Rear wall of a battery cabinet, wired on the bench and then fitted. x is from the centre line, z from the floor.

- Frame: M4 threads at x ±70, z 106.5 and 857. Top cover at z 866.8, deck at z 95, top rails from z 847.5.
- Side panels lie at x ±123.8 and screw to it 16.5 mm ahead of its rear face, at z 142, 370, 598 and 826.
- Three brackets hang behind it on M4 screws at x ±85, 7 and 57 mm below z 285, 480 and 650. Their gear weighs 1.5 kg; opening the fuse carrier takes a 40 N pull.
- Fuse holder: its front, 106.5 x 43 mm, comes through at z 480. Two cheeks, small angles behind the panel on M4 screws at x ±62.25, z 480, keep it from sliding along its rail.
- Access, each under its own screwed cover: breaker and bus bars, z 595 to 835, passing a hood 140 mm wide; terminals, 128 mm wide, z 190 to 325; four cable glands, 146 x 32 mm, at z 140.
- Warm air leaves here without a fan; IP20.
- 600 a year.

This panel is wall, gear carrier and rear corner posts in one. It is 1.5 mm galvanised sheet, turret-punched because it has many openings and drawn threads, with two bends.

The side flanges are 24 mm deep and take the side panels' screws. They run from z 100 to 842, clear of deck and top rails, while the flat web goes on to the cover.

Thread in 1.5 mm sheet would have only two turns of M4. Collars drawn 1.3 mm further give four. There are twenty, for side panels and covers, so no loose nuts are needed behind the panel.

The largest opening is 144 x 240 mm. It lets the hood out and a straight socket in, and still leaves about 52 mm of sheet at each side for the bracket screws. The fuse holder's window is 109 x 46.5 mm.

Fifteen upright slots at z 363 let the warm air out. At 5 mm wide they keep out a 12 mm finger.

The part in FreeCAD (millimetres):

```python
"""Rear panel. Bare plate that carries fuse holder, breaker and terminals; its flanges are the rear corner posts."""

import FreeCAD as App
import Part
from FreeCAD import Vector

WIDTH = 250
HEIGHT = 868
HALF = WIDTH / 2
BODY_FRONT, BODY_REAR, BODY_BOTTOM = 35, 880, 93
BODY_MID = (BODY_FRONT + BODY_REAR) / 2
SKIN_T = 1.2
FRAME_T = 1.5
COLLAR_H = 1.3  # drawn and tapped collars
CLEAR = {4: 4.5, 5: 5.5, 6: 6.6, 12: 13.5}  # ISO 273 medium
INNER = HALF - SKIN_T
CEILING = HEIGHT - SKIN_T
REAR_Y = 878
FRAME_REAR = REAR_Y - FRAME_T
PANEL_FLANGE, FLANGE_LOW, FLANGE_TOP = 24, 100, 842
END_SCREW_X, END_SCREW_LOW = 70, 106.5
SLOT_W, SLOT_L, SLOT_PITCH = 5, 32, 12.5
REAR_VENT_Z, REAR_VENT_COUNT = 363, 15  # air outlet, clear of all bare live metal
TOP_SCREW_Z = 857
UPRIGHT_SCREW_Y = 404
UPRIGHT_SCREWS = [(BODY_MID + UPRIGHT_SCREW_Y, z) for z in (142, 370, 598, 826)]
POLE = 35.5  # pitch of the fuse holder's poles
WINDOW_H, WINDOW_PLAY = 46.5, 2.5
HOLDER_Z, BREAKER_Z, TERMINAL_Z = 480, 650, 285
SADDLE_SCREW_X, SADDLE_SCREW_DROPS, CHEEK_SCREW = 85, (7, 57), 9
HATCH_W, HATCH_ZS = 128, (190, 325)
BREAKER_HATCH_W, BREAKER_HATCH_ZS = 144, (595, 835)  # it opens on the breaker and on all three bars
HATCH_SCREW_OUT = 8
GLAND_Z = 140
ENTRY_W = 146
ENTRY_H = 32
ENTRY_SCREW_Z = 13
BACK = Vector(0, 1, 0)
SIDES = (-1, 1)


def span(size, middle=0):
    return middle - size / 2, middle + size / 2


def end_screws(y):
    return [Vector(s * END_SCREW_X, y, z) for z in (END_SCREW_LOW, TOP_SCREW_Z) for s in SIDES]


def hatch_screws(zs):
    return [Vector(s * HATCH_W / 2, REAR_Y, z) for z in (zs[0] - HATCH_SCREW_OUT, zs[1] + HATCH_SCREW_OUT) for s in SIDES]


SADDLE_ZS = (HOLDER_Z, BREAKER_Z, TERMINAL_Z)
SADDLE_SCREWS = [Vector(s * SADDLE_SCREW_X, REAR_Y, z - drop) for z in SADDLE_ZS for s in SIDES for drop in SADDLE_SCREW_DROPS]
CHEEK_SCREWS = [Vector(x, REAR_Y, HOLDER_Z) for x in span(3 * POLE + 2 * CHEEK_SCREW)]
HATCH_SCREWS, BREAKER_SCREWS = hatch_screws(HATCH_ZS), hatch_screws(BREAKER_HATCH_ZS)
ENTRY_SCREWS = [Vector(x, REAR_Y, GLAND_Z + s * ENTRY_SCREW_Z) for x in span(ENTRY_W + 2 * HATCH_SCREW_OUT) for s in SIDES]


def block(xs, ys, zs):
    return Part.makeBox(xs[1] - xs[0], ys[1] - ys[0], zs[1] - zs[0], Vector(xs[0], ys[0], zs[0]))


def rounded_block(half, rear, radius):
    """A block as tall as the flanges, its two upright rear edges rounded."""
    box = block((-half, half), (REAR_Y - PANEL_FLANGE, rear), (FLANGE_LOW, FLANGE_TOP))
    edges = [e for e in box.Edges if e.CenterOfMass.y > rear - 0.01 and abs(e.CenterOfMass.x) > half - 0.01]
    return box.makeFillet(radius, edges)


def holes(points, way, d, depth=8):
    """Drills that enter at points; way is the side on which the screw heads lie."""
    return [Part.makeCylinder(d / 2, depth, p, way * -1) for p in points]


def collars(points, way, d, t):
    """Collars drawn away from the face that the points lie on."""
    return [Part.makeCylinder((d + t) / 2, COLLAR_H, p - way * t, way * -1) for p in points]


def vent_slot(x, z):
    r = SLOT_W / 2
    low, high = span(SLOT_L - SLOT_W, z)
    a, b = Vector(x - r, FRAME_REAR, low), Vector(x - r, FRAME_REAR, high)
    c, d = Vector(x + r, FRAME_REAR, high), Vector(x + r, FRAME_REAR, low)
    sides = [
        Part.LineSegment(a, b),
        Part.Arc(b, Vector(x, FRAME_REAR, high + r), c),
        Part.LineSegment(c, d),
        Part.Arc(d, Vector(x, FRAME_REAR, low - r), a),
    ]
    return Part.Face(Part.Wire([side.toShape() for side in sides])).extrude(BACK * FRAME_T)


web = (FRAME_REAR, REAR_Y)
panel = rounded_block(INNER, REAR_Y, 2 * FRAME_T).cut(rounded_block(INNER - FRAME_T, FRAME_REAR, FRAME_T))
panel = panel.fuse(block(span(2 * INNER - 5 * FRAME_T), web, (BODY_BOTTOM, CEILING))).removeSplitter()

openings = [block(span(3 * POLE + WINDOW_PLAY), web, span(WINDOW_H, HOLDER_Z))]
for w, zs in ((BREAKER_HATCH_W, BREAKER_HATCH_ZS), (HATCH_W, HATCH_ZS), (ENTRY_W, span(ENTRY_H, GLAND_Z))):
    openings.append(block(span(w), web, zs))
for i in range(REAR_VENT_COUNT):
    openings.append(vent_slot((i - (REAR_VENT_COUNT - 1) / 2) * SLOT_PITCH, REAR_VENT_Z))
panel = panel.cut(openings)

drills = holes(end_screws(REAR_Y) + CHEEK_SCREWS + SADDLE_SCREWS, BACK, CLEAR[4])
tapped = [(HATCH_SCREWS + BREAKER_SCREWS + ENTRY_SCREWS, BACK)]
for s in SIDES:
    tapped.append(([Vector(s * INNER, y, z) for y, z in UPRIGHT_SCREWS], Vector(s, 0, 0)))
pegs = []
for points, way in tapped:
    pegs += collars(points, way, 4, FRAME_T)
    drills += holes(points, way, 4)
panel = panel.multiFuse(pegs).removeSplitter()

result = panel.cut(drills).removeSplitter()
Part.show(result)
```
